The lid closes the electrical drum of a robot's turret against coolant mist and carries a fuse block and a driver board on its underside; 250 are needed a year. Measured from the swivel axis, x forward, the drum's rim is a 129 mm radius cut off at x = -90 and by two upright cheeks whose inner faces stand at y = ±105, with a 1 mm gasket on it and M4 threads at x = -70 and 62, y = ±96. The fuse block has M4 threads at (-62, -32) and (-62, 16), the board has M3 holes at x = 1.5 and 102.5, y = ±37.5, and grommets for 16 mm holes pass cables at (-8, ±90), (16, -90) and (-62, 56).

This is a flat plate with many holes, so I cut it from 5 mm 6061 sheet by laser and add only countersinks and threads.

The thickness comes from the screws. An M4 countersink takes 2.2 mm of it, and the board's M3 screws hold in 4.4 mm of thread, nearly nine turns, directly in the lid. Those threads go right through, so their screws need thread lock to keep mist out. The fuse block's two screws pass through 4.5 mm clearance holes inside the gasket's opening. Mist that passes a bare head there gets in between lid and block, before it reaches any thread that thread lock could close, so both screws are fitted with a bead of sealant under their heads. The lid screws and the fuse block's screws are countersunk from above, which leaves the top flat where cables pass.

The outline ends flush with the rim's outer edge. Between the cheeks it is 209 mm wide, which leaves 0.5 mm a side so that it can be lifted out with everything hanging from it. Its corners are rounded to 8 mm. The 16 mm holes nearest the cheeks keep 6.5 mm of metal to the edge.

The model, in CadQuery:

```python
"""Drum lid."""

import cadquery as cq

M4_CLEAR = 4.5
M4_HEAD = 2 * 1.12 * 4  # for ISO 10642
DRUM_R = 131
DRUM_BACK = -92
LID_T = 5
LID_HOLES = [(x, y) for x in (-70, 62) for y in (-96, 96)]
LID_PORT, FEED_W = 16, 90  # the feed cables rise between the cheeks and the moving arm, which reaches out to y = 79.5 there
LID_CABLES = {"right": (-8, -FEED_W), "left": (-8, FEED_W), "swivel": (-62, 56), "wrist": (16, -FEED_W)}
FUSE_AT = (-62, -8)
FUSE_HOLES = [(0, -24), (0, 24)]  # inside the gasket's opening, so their screws get sealant under the heads
LID_BOARD_X = 52
CHEEK_W = 105
MAIN_BOARD = (84, 110)
BOARD_EDGE = 4.5


def drum_blank(inset, side, thickness):
    x0, x1 = DRUM_BACK + inset, DRUM_R + 1
    bounds = (
        cq.Workplane("XY")
        .center((x0 + x1) / 2, 0)
        .rect(x1 - x0, 2 * side)
        .extrude(thickness)
    )
    return (
        cq.Workplane("XY")
        .circle(DRUM_R - inset)
        .extrude(thickness)
        .intersect(bounds)
        .edges("|Z and (not >X)")
        .fillet(8)
    )


fuse_points = [(FUSE_AT[0] + x, FUSE_AT[1] + y) for x, y in FUSE_HOLES]

lid = (
    drum_blank(2, CHEEK_W - 0.5, LID_T)
    .faces(">Z")
    .workplane(origin=(0, 0, 0))
    .pushPoints(LID_HOLES + fuse_points)
    .cskHole(M4_CLEAR, M4_HEAD, 90)
    .faces(">Z")
    .workplane(origin=(0, 0, 0))
    .pushPoints(list(LID_CABLES.values()))
    .hole(LID_PORT)
    .faces(">Z")
    .workplane(origin=(LID_BOARD_X, 0, 0))
    .rarray(MAIN_BOARD[1] - 2 * BOARD_EDGE, MAIN_BOARD[0] - 2 * BOARD_EDGE, 2, 2)
    .hole(3)
)

result = lid
```
